- Insulating, flame-retardant body of a male solar connector: 1,500 V, outdoors, IP67 mated, 80 N pull. 400,000 a year.
- Datum: front face; depths run back.
- Mate: 19 mm body; 9.7 mm mouth, 5 deep, in which its O-ring seals; 8.1 mm bore to 23 for its 8.0 mm nose. Two latch arms enter openings 4.8 wide, 5.9 to 7.75 from the axis, and catch at 7.1; barbs reach 8.4. Only a fork from a flat side may release them.
- Pin: 4.0 mm, with a 5.8 mm collar from 28 to 31, loaded from behind.
- Polycarbonate retainer: 10.4 mm flange, front at 57.3; 9.0 mm sleeve; tines spread to 7.8 at 31.
- Cable seal: 11.4 mm crest on a 5.7 mm sheath, at 60.8, needing 10 to 30% squeeze; free bore 5.3.
- Clamp ring: 12.0 mm, front at 63, two lugs 2 wide, 13.6 across.
- Nut: M16 × 1.5, seats at 65.5; two pawls, 16.4 across, 56.5 to 59.5.

Polycarbonate V0 is tough, insulates and welds to the retainer. The housing is injection moulded in two halves with a core from each end, so its bores narrow from both ends to one neck, 4.2 mm wide, round the pin.

- **Front:** the bore opens from 8.1 to 8.25 mm for draft, little enough to keep the mate's nose centred.
- **Latches:** two windows open onto flats 12 mm apart, which suits both the tool and the fork. Their ledges are raked 15°, so that a pull draws the barbs in. A side wall about 1 mm thick covers the barbs from fingers.
- **Contact:** a step 0.3 mm ahead of the collar stops the pin.
- **Rear:** the 10.6 mm seal seat squeezes the crest 19%. A 12.2 mm recess with two notches centres and keys the clamp ring.
- **Nut lock:** teeth on 17 mm give the pawls 0.3 mm of catch.

Pockets in the flats thin the walls, to 1.1 mm round the retainer, but don't make them even: about 3.5 mm remains round the neck, and about 4 mm at the ratchet and the collar's root, where sinks and voids are likeliest. So the gate belongs at the collar, and the first mouldings should be cut open at all three places.

The model, in CadQuery:

```python
"""Male housing. z = 0 behind the collar, +z toward the mate; the front face, the brief's datum, is at z = 52. The mate's barbs catch on the raked ledges of two windows. The side walls guard them, so that only a fork's prongs reach them, from the flats."""

from math import cos, radians, sin, sqrt, tan
import cadquery as cq

DRAFT, ROOT_R = 1, 0.4
BODY_D, BODY_R, FLAT, CORE_D = 19, 0.5, 6, 11.2
COLLAR_D, COLLAR_L, CONE_L, RIM_CONE = 19.8, 3, 2.5, 1.6
POCKET_IN, POCKET_OUT, RAIL, CHANNEL_D = 3.4, 7, 1, 11.7
POCKET_WEB = 1.6
RATCHET_D, TEETH, TOOTH_ANGLE, TOOTH_H, NECK_D, NECK_L = 17, 4, 22, 0.7, 14.6, 3.8
RATCHET_ROWS = [(1.2, 3.2), (4.5, 6)]  # the pawls catch in the second row, under the nut's skirt
THREAD_D = 16
SPIGOT_L = 13.5
PILOT_D = 12.2
PILOT_L = 2.5
LUG_W = 2
SEAT_D, SEAT_L, ROOM_D, ROOM_END_D = 10.6, 4.5, 9.2, 8.2
CATCH_AT, PLAY, END_PLAY = 21, 0.1, 0.3
CLAMP_AT = PILOT_L - SPIGOT_L
SEAL_AT = CLAMP_AT + SEAT_L
MALE_L, MALE_RIM = 52, (15.4, 0.6)  # the latch tips of a mate that is turned butt on this rim
MALE_POCKETS = [(4.2, 10.5), (12.5, 23.5), (25.5, 38)]
LEAD_IN_D = 10.6
MOUTH_D = 9.7
MOUTH_L = 5
BORE_D = 8.1
BORE_L = 23
PIN_D = 4
BORE_TAPER = 0.15  # the bore centres the nose, and with it the O-ring
WINDOW_AT, WINDOW_L, WINDOW_IN, WINDOW_OUT, WINDOW_SILL = 7.1, 4.8, 5.7, 8.4, 2.6
LEDGE_OUT, LEDGE_RAKE, TUNNEL_IN, TUNNEL_W, TUNNEL_LEAD_IN = 7.75, 15, 5.9, 4.8, 0.4
CONTACT_D = 5.8
PIN_COLLAR = 3
FLANGE_L = 1.2
TINE_L = 10
FLANGE_AT, TINE_AT = SEAL_AT + FLANGE_L, CATCH_AT - TINE_L
ROOM_MID_D = ROOM_D - (TINE_AT - FLANGE_AT) * tan(radians(DRAFT))


def slope(length, angle=DRAFT):
    return length * tan(radians(angle))


def turned(*profile):
    """A solid of revolution about z from (diameter, z) corners; a third number rounds the corner."""
    corners = [(d / 2, z) for d, z, *_ in profile]
    side = cq.Sketch().polygon([*corners, corners[0]])
    for d, z, r in (corner for corner in profile if len(corner) == 3):
        side = side.reset().vertices(cq.selectors.NearestToPointSelector((d / 2, z, 0))).fillet(r)
    return cq.Workplane("XZ").placeSketch(side.reset()).revolve()


def housing_body(length, pockets, rim_d, rim_l):
    """The flatted, pocketed body, collar, ratchet and gland thread."""
    first, last = pockets[0]
    side = cq.Sketch().push([(0, (first + last) / 2)]).rect(2 * POCKET_OUT, last - first)
    for a, b in pockets[1:]:
        x, z = (POCKET_IN + POCKET_OUT) / 2, (a + b) / 2
        side = side.push([(-x, z), (x, z)]).rect(POCKET_OUT - POCKET_IN, b - a)
    side = side.reset().vertices("<X or >X").fillet(ROOT_R).reset()
    coring = (
        cq.Workplane("XZ", origin=(0, FLAT, 0))
        .placeSketch(side)
        .extrude(FLAT - POCKET_WEB / 2, taper=DRAFT)
        .cut(cq.Workplane("XY").cylinder(2 * length, CORE_D / 2))
        .mirror("XZ", union=True)
    )

    # between the two rails of each flat
    channel_plane = cq.Workplane("XY", origin=(0, 0, last - 1))
    channels = (
        channel_plane.rect(2 * (POCKET_IN - RAIL), BODY_D)
        .extrude(length)
        .cut(cq.Workplane("XY", origin=(0, 0, last - 1)).circle(CHANNEL_D / 2).extrude(length))
    )

    ratchet = cq.Sketch().circle(RATCHET_D / 2)
    angles = [radians(TOOTH_ANGLE * (k - TEETH / 2)) for k in range(TEETH + 1)]
    crests = [(-RATCHET_D / 2 * sin(t), RATCHET_D / 2 * cos(t)) for t in angles]
    for (ax, ay), (bx, by) in zip(crests, crests[1:]):
        gap = [(ax, ay - TOOTH_H), (ax, ay + TOOTH_H), (bx, by + TOOTH_H), (bx, by), (ax, ay - TOOTH_H)]
        for s in (1, -1):
            ratchet = ratchet.polygon([(s * x, s * y) for x, y in gap], mode="s")

    flat_x = sqrt((BODY_D / 2) ** 2 - FLAT**2)
    body = (
        cq.Workplane("XY", origin=(0, 0, 1))
        .moveTo(-flat_x, -FLAT)
        .lineTo(flat_x, -FLAT)
        .threePointArc((BODY_D / 2, 0), (flat_x, FLAT))
        .lineTo(-flat_x, FLAT)
        .threePointArc((-BODY_D / 2, 0), (-flat_x, -FLAT))
        .close()
        .extrude(length - 1)
        .faces(">Z")
        .edges("%CIRCLE")
        .fillet(BODY_R)
        .cut(coring)
        .cut(channels)
    )
    body = body.union(
        turned((0, -SPIGOT_L), (NECK_D, -SPIGOT_L), (THREAD_D, 0.7 - SPIGOT_L), (THREAD_D, -NECK_L), (NECK_D, -NECK_L),
               (NECK_D, 0, ROOT_R), (COLLAR_D - 0.6, 0.1), (COLLAR_D, 0.4), (COLLAR_D, COLLAR_L - 0.3), (MOUTH_D, COLLAR_L + CONE_L),
               (MOUTH_D, length - rim_l - RIM_CONE), (rim_d, length - rim_l), (rim_d, length), (0, length))
    )
    for near, far in RATCHET_ROWS:
        body = body.union(cq.Workplane("XY", origin=(0, 0, -far)).placeSketch(ratchet).extrude(far - near))
    # notches for the clamp ring's lugs
    return body.cut(cq.Workplane("XY", origin=(0, 0, -SPIGOT_L)).box(LUG_W + 2 * PLAY, COLLAR_D, 2 * PILOT_L))


def rear_bore(stop, *front):
    """Seats of clamp ring, seal and retainer, the contact's guide up to its stop, then the housing's own steps."""
    return turned((0, -SPIGOT_L), (PILOT_D + slope(PILOT_L), -SPIGOT_L), (PILOT_D, CLAMP_AT), (SEAT_D + 0.5, CLAMP_AT), (SEAT_D + slope(SEAT_L), CLAMP_AT + 0.6),
                  (SEAT_D, FLANGE_AT), (ROOM_D, FLANGE_AT), (ROOM_MID_D, TINE_AT), (ROOM_END_D, CATCH_AT + END_PLAY, ROOT_R),
                  (CONTACT_D + 0.35, CATCH_AT + 1), (CONTACT_D + 2 * PLAY, stop), *front)


def male_bores():
    """The room of the rear core and that of the front core, with the two latch tunnels."""
    stop, floor, mouth = CATCH_AT + PIN_COLLAR + END_PLAY, MALE_L - BORE_L, MALE_L - MOUTH_L
    rear = rear_bore(stop, (PIN_D + 0.6, stop), (PIN_D + 2 * PLAY, floor), (0, floor))
    front = turned((0, floor), (BORE_D, floor, ROOT_R), (BORE_D + BORE_TAPER, mouth, ROOT_R), (MOUTH_D, mouth),
                   (MOUTH_D + slope(MOUTH_L), MALE_L - 1), (LEAD_IN_D, MALE_L), (0, MALE_L))
    depth = LEDGE_OUT - TUNNEL_IN
    tunnel = (
        cq.Workplane("XY", origin=(TUNNEL_IN, 0, MALE_L - WINDOW_AT))
        .rect(depth, TUNNEL_W, centered=(False, True))
        .workplane(offset=WINDOW_AT - 1)
        .rect(depth, TUNNEL_W, centered=(False, True))
        .workplane(offset=1)
        .rect(depth + TUNNEL_LEAD_IN, TUNNEL_W + 2 * TUNNEL_LEAD_IN, centered=(False, True))
        .loft(ruled=True)
    )
    for side in (0, 180):
        front = front.union(tunnel.rotate((0, 0, 0), (0, 0, 1), side))
    return rear, front


def window_corners(flare=0):
    """The window's outline about its ledge, with every side moved out by the flare."""
    return [
        (WINDOW_IN - flare, -WINDOW_L - flare),
        (WINDOW_OUT + flare, -WINDOW_L - flare),
        (WINDOW_OUT + flare, slope(WINDOW_OUT + flare - LEDGE_OUT, LEDGE_RAKE) + flare / cos(radians(LEDGE_RAKE))),
        (LEDGE_OUT - slope(flare, LEDGE_RAKE / 2), flare),
        (WINDOW_IN - flare, flare),
    ]


windows = (
    cq.Workplane("XZ", origin=(0, 0, MALE_L - WINDOW_AT))
    .polyline(window_corners())
    .close()
    .workplane(offset=FLAT)
    .polyline(window_corners(slope(FLAT)))
    .close()
    .loft(ruled=True)
    .mirror("XZ", union=True)
    .mirror("YZ", union=True)
)
sills = (
    cq.Workplane("XY", origin=(0, 0, MALE_L - WINDOW_AT - WINDOW_L / 2))
    .rarray(BODY_D, FLAT + WINDOW_SILL, 2, 2)
    .box(BODY_D - 2 * LEDGE_OUT, FLAT - WINDOW_SILL, WINDOW_L)
)

housing = housing_body(MALE_L, MALE_POCKETS, *MALE_RIM).cut(windows).cut(sills)
for bore in male_bores():
    housing = housing.cut(bore)

result = housing
```
